Each end of a linear axis's carriage, 60 mm wide and 16.5 mm high, needs a cover that also lays a 42 mm wide steel strip back onto the profile, 0.5 mm below the carriage; fitters take it off with a screwdriver, and it must not go on upside down. From the carriage's end face and underside, both flanks have a groove 6 mm wide and 1.5 mm deep, centred 8.8 mm up and 22.7 mm long, with a catch pocket 0.7 mm deeper about 19 mm in; the opening between them is 51 mm wide up to 11 mm high and 43.2 mm wide above. A lid's lug, 30 mm wide, sticks out 1.3 mm between 12.4 and 13.8 mm up and must be held down, a coloured insert 48 × 8 mm with two 3 mm studs 32 mm apart goes on the outside, and only 6.5 mm is free in front at the end of travel; 6,000 a year.

Two tongues, part of the moulding, do the fastening. They are 1.4 mm thick with a 0.6 mm barb, whose catching edge is 15.9 mm from the root. Lifting one strains it by 1.5 × 1.4 × 0.6 / 15.9² = 0.5%, which acetal stands many times over. The groove is longer than the tongue, so a screwdriver gets under the tip.

The lower wall runs 4 mm into the carriage as a shoe, 50 mm wide with a sole of 12 mm radius, which guides the strip down without an edge. Two cheeks on the shoe stand 47.6 mm apart. Turned over, they strike the narrower part of the opening, and the cap will not seat.

The cap is 5 mm thick. A hollow 1.7 mm deep behind it takes the lid's lug under the upper wall. With a 1.5 mm recess for the insert in front, 1.8 mm of wall remains between them.

CAD program (CadQuery, mm):

```python
"""Carriage cap. Z points away from the carriage body, Y up from its underside."""

import math
import cadquery as cq

TABLE_Z = 82
HEIGHT = 65
JOINT_Z = HEIGHT + 0.5
BODY_H = TABLE_Z - JOINT_Z
LID_T = 2
LID_SUNK = 0.7
LEDGE_H = BODY_H - LID_SUNK - LID_T
TONGUE_H = 8.8
TONGUE_L = 21.5
TONGUE_W = 5.6
TONGUE_T = 1.4
BARB = 0.6
CAP_T, CAP_W, CAP_H, CAP_SIDE_R, CAP_EDGE_R = 5, 59.8, 16, 4, 2.5
CAP_POCKET_W, CAP_POCKET_FROM, CAP_POCKET_DEEP = 54, 2, 1.7
SHOE_W, SHOE_L, SHOE_R, SHOE_TIP_R = 50, 4, 12, 0.6  # lays the strip back on the profile
KEY_PITCH, KEY_T, KEY_H = 47.6, 1.6, 6  # the shoe's cheeks strike the lands if the cap is upside down
INSERT_W = 48
INSERT_H = 8
INSERT_Y = 8.3
INSERT_SUNK = 1.5
PEG_D = 3
STUD_PITCH = 32
STUD_PLAY = 0.2
MOULD_DRAFT = 1


def cap_shoe():
    """The cap's lower wall, carried on into the body with a rounded sole, and its two cheeks."""
    sole = (
        cq.Workplane("YZ", origin=(-SHOE_W, SHOE_R, SHOE_R * math.sin(math.radians(MOULD_DRAFT))))
        .circle(SHOE_R)
        .extrude(2 * SHOE_W)
    )
    cheeks = (
        cq.Workplane("XY", origin=(0, (CAP_POCKET_FROM - 0.5 + KEY_H) / 2, CAP_POCKET_DEEP))
        .rarray(KEY_PITCH, 1, 2, 1)
        .rect(KEY_T, KEY_H - CAP_POCKET_FROM + 0.5)
        .extrude(-CAP_POCKET_DEEP - SHOE_L, taper=MOULD_DRAFT)
    )
    return (
        cq.Workplane("XY", origin=(0, CAP_POCKET_FROM / 2, 0))
        .rect(SHOE_W, CAP_POCKET_FROM)
        .extrude(-SHOE_L, taper=MOULD_DRAFT)
        .intersect(sole)
        .faces("<Z")
        .edges("<Y")
        .fillet(SHOE_TIP_R)
        .union(cheeks)
    )


inner, shoe = CAP_W / 2 - TONGUE_T, cap_shoe()
barb_z = TONGUE_W / 2 - TONGUE_L
run, rise = BARB + 0.1, TONGUE_W - 1
lead_in = (  # the barb's lead-in
    cq.Workplane("XZ", origin=(inner + 0.1, CAP_H, -TONGUE_L))
    .polyline([(run, -rise), (-2 * run, 2 * rise), (-2 * run, -rise)])
    .close()
    .extrude(CAP_H)
)
strip = cq.Workplane("XY", origin=(inner, TONGUE_H, barb_z)).box(
    TONGUE_T, TONGUE_W, -barb_z, centered=(False, True, False)
)
tongue = (
    cq.Workplane(cq.Plane(origin=(inner - BARB, TONGUE_H, barb_z), xDir=(0, 0, -1), normal=(1, 0, 0)))
    .circle(TONGUE_W / 2)
    .extrude(BARB + TONGUE_T)
    .union(strip)
    .cut(lead_in)
)

lean = CAP_T * math.tan(math.radians(MOULD_DRAFT))
plan = (
    cq.Sketch()
    .polygon([
        (CAP_W / 2, 0),
        (CAP_W / 2 - lean, CAP_T),
        (lean - CAP_W / 2, CAP_T),
        (-CAP_W / 2, 0),
        (CAP_W / 2, 0),
    ])
    .vertices(">Y")
    .fillet(CAP_SIDE_R)
)
flank = (
    cq.Sketch()
    .polygon([(0, 0), (CAP_H, 0), (CAP_H - lean, CAP_T), (lean, CAP_T), (0, 0)])
    .vertices(">Y")
    .fillet(CAP_EDGE_R)
)

pocket = (  # takes the lid's lug, and keeps the wall even
    cq.Workplane("XY", origin=(0, (CAP_POCKET_FROM + LEDGE_H) / 2, 0))
    .placeSketch(cq.Sketch().rect(CAP_POCKET_W, LEDGE_H - CAP_POCKET_FROM).vertices().fillet(1.5))
    .extrude(CAP_POCKET_DEEP, taper=MOULD_DRAFT)
    .faces(">Z")
    .edges()
    .fillet(0.4)
)
insert_seat = (
    cq.Workplane("XY", origin=(0, INSERT_Y, CAP_T))
    .slot2D(INSERT_W + 1.2, INSERT_H + 0.4)
    .extrude(-INSERT_SUNK, taper=MOULD_DRAFT)
)
stud_holes = (
    cq.Workplane("XY", origin=(0, INSERT_Y, 0))
    .rarray(STUD_PITCH, 1, 2, 1)
    .circle((PEG_D + STUD_PLAY) / 2)
    .extrude(CAP_T)
)

cap = (
    cq.Workplane("YZ", origin=(-CAP_W, 0, 0))
    .placeSketch(flank)
    .extrude(2 * CAP_W)
    .intersect(cq.Workplane("XZ", origin=(0, 2 * CAP_H, 0)).placeSketch(plan).extrude(3 * CAP_H))
    .union(tongue)
    .union(tongue.mirror("YZ"))
    .cut(pocket)
    .union(shoe)
    .cut(insert_seat)
    .cut(stud_holes)
)

result = cap
```
